At one end of a mobile robot, two swivel casters are fixed rigidly to the frame. Each needs a support that stands over its hole in the steel floor plate. Take the swivel axis as origin, with heights from the floor.

The floor plate's top is at 33 mm, the plate is 8 thick, and its round hole is 148 across. The caster's top plate is 90 x 90 mm, 5 thick, with its upper face at 100. It is held by four M6 screws on a 72 mm square, driven from below.

In the worst case one caster carries 1.5 kN, and its wheel touches the floor 28 mm off the swivel axis, in any direction. Indoor use, 100 pieces a year.

A folded strip does this in one piece: two legs beside the hole and a flat top over the caster. I laser-cut it from 6 mm S235 and fold it twice, with an inside radius of 7. It is 96 mm wide, a little more than the caster's plate.

The legs are 168 apart over their outer faces. Their inner faces are then 78 from the axis and clear the hole's edge by 4. Two tabs under each leg, 66 apart, drop into slots in the floor plate and hold the bridge in place for welding.

With the load 28 mm off centre, one leg takes 1,500 x 106/156 = 1,020 N. At the near screw row, 42 mm in, that bends the top with 43 N m. Between two 6 mm holes the section has 504 mm³, so the stress is 85 MPa, well under the 235 MPa yield. The M6 threads go straight through the top.

CAD program (build123d, mm):

```python
"""Caster bridge. Stands over a caster's hole in the floor plate"""

import math
from types import SimpleNamespace as Sizes
from build123d import *

FLOOR_Z = 25
FLOOR_T = 8
WEB_T = 6
FLOOR_TOP = FLOOR_Z + FLOOR_T
TAB = Sizes(long=24, deep=6, play=0.25, side=160, cross=104, bridge=66)  # the bridge stands in slots of the floor plate, on pairs of tabs so far apart; side and cross are for other parts
CASTER = Sizes(x=345, high=100, d=75, trail=28, plate=90, bolts=72, pad=8, room=148)
BRIDGE_SPAN, BRIDGE_WIDE = 168, 96
Z = Vector(0, 0, 1)
CUT = Mode.SUBTRACT


def grid(dx, dy, z=0, at=(0, 0)):
    """Places at the corners of a rectangle, or at the ends of a line."""
    return [Pos(at[0] + x, at[1] + y, z) for x in sorted({-dx / 2, dx / 2}) for y in sorted({-dy / 2, dy / 2})]


def within(frames, spots):
    """Each of the spots in each of the frames."""
    many = lambda some: some if isinstance(some, list) else [some]
    return [frame * spot for frame in many(frames) for spot in many(spots)]


def outline(*points, plane=Plane.XY):
    """A flat outline through (x, y); a third number rounds that corner."""
    face = Face(Wire.make_polygon([p[:2] for p in points]))
    for x, y, r in (p for p in points if len(p) > 2):
        face = face.fillet_2d(r, [min(face.vertices(), key=lambda v: math.hypot(v.X - x, v.Y - y))])
    return plane * (face if face.normal_at().Z > 0 else -face)


def folded(points, t, r, plane=Plane.XY):
    """The section of a folded strip: the points run along its outer face, turning left, with inside radius r."""
    path = [Vector(*p) for p in points]
    left = [Z.cross((b - a).normalized()) for a, b in zip(path, path[1:])]
    shifts = [left[0], *((m + n) / (1 + m.dot(n)) for m, n in zip(left, left[1:])), left[-1]]
    side = lambda line, radius: [(p.X, p.Y, radius)[: 3 if 0 < k < len(line) - 1 else 2] for k, p in enumerate(line)]
    return outline(*side(path, r + t), *side([p + n * t for p, n in zip(path, shifts)][::-1], r), plane=plane)


def block(x0, x1, y0, y1, z0, z1, mode=Mode.ADD):
    add(Solid.make_box(x1 - x0, y1 - y0, z1 - z0, Plane((x0, y0, z0))), mode=mode)


def disc(d, z0, z1, mode=Mode.ADD):
    add(Solid.make_cylinder(d / 2, z1 - z0, Plane((0, 0, z0))), mode=mode)


def drill(spots, d, depth):
    """Plain holes down from each spot; a through thread is drawn so too."""
    with Locations(*spots):
        disc(d, -depth, 0.5, CUT)


BRIDGE_TABS = within(grid(BRIDGE_SPAN - WEB_T, TAB.bridge), Rot(0, 0, 90))


def add_tabs(spots):
    with Locations(*spots):
        block(-TAB.long / 2, TAB.long / 2, -WEB_T / 2, WEB_T / 2, FLOOR_TOP - TAB.deep, FLOOR_TOP)


x, top = BRIDGE_SPAN / 2, CASTER.high + WEB_T
with BuildPart() as bridge:
    extrude(folded([(x, FLOOR_TOP), (x, top), (-x, top), (-x, FLOOR_TOP)], WEB_T, WEB_T + 1, Plane.XZ), BRIDGE_WIDE / 2, both=True)
    add_tabs(BRIDGE_TABS)
    drill(grid(CASTER.bolts, CASTER.bolts, top), 6, WEB_T)

result = bridge.part
```
